- Backs a soft foam seal where an arm tube leaves a drone's canopy; the same part must suit all four arms (800 a year).
- Tube: 40 mm outside, carbon; its axis is the datum.
- Canopy wall: leans 3°, and is turned from square to the tube by 1.4° on the rear arms and 7.4° on the front ones. The part lies parallel to it.
- Canopy notch: 70 mm wide, top 24.5 mm above the axis, open downward.
- Below, a foam gasket's top lies 24.5 mm under the axis; the seal must meet it.
- Foam: 3 mm thick, squeezed to 2 mm between this part and the canopy.
- Rain and dust outside. The only load is the foam's push.

The foam needs a flat, stiff back that stays put when the canopy is lifted. A 1.5 mm sheet of 5052 is enough for that push; it is laser-cut, tumbled and anodised, with no bends.

The outline is 81 × 56 mm. It laps the notch by 5.5 mm at the sides and top, and its foot reaches 26 mm below the axis, so it presses 1.5 mm into the gasket.

The hole decides whether one part fits everywhere. At 7.4° the tube's section is 40.34 mm wide, and the sheet's thickness adds 0.2 mm. A slot 40.7 mm wide and 40.3 mm high would clear that by 0.08 mm a side; but the 3° lean tips the section's long axis, and between such a slot's side and its top or bottom only 0.02 mm would be left. Laser cutting to ±0.1 mm can use that up, and the plate would then jam on a front arm. So the slot is 41 × 40.6 mm: that leaves 0.17 mm a side at the tightest place, and at most 0.5 mm on the rear arms, which thickened epoxy fills.

CAD program (CadQuery, mm):

```python
"""Seal plate. Bonded to the arm tube in a jig, at the slant of the canopy's wall. Drawn flat: the tube's axis passes through the slot's middle, at the origin, and y points up the wall."""

import cadquery as cq

WINDOW_W = 70
WINDOW_H = 49
SEAL_LAP = 5.5
SEAL_FOOT = 1.5
SEAL_PLATE_HOLE = (41, 40.6)  # clears the tube at the wall's turn and lean together
SHEET_T = 1.5


def seal_outline():
    """Laps the canopy's notch at its top and sides; its foot presses into the gasket."""
    return (
        cq.Sketch()
        .push([(0, (SEAL_LAP - SEAL_FOOT) / 2)])
        .rect(WINDOW_W + 2 * SEAL_LAP, WINDOW_H + SEAL_LAP + SEAL_FOOT)
        .reset()
        .vertices()
        .fillet(SEAL_LAP)
        .reset()
    )


slot = cq.Workplane("XY").slot2D(*SEAL_PLATE_HOLE).extrude(SHEET_T)

result = cq.Workplane("XY").placeSketch(seal_outline()).extrude(SHEET_T).cut(slot)
```
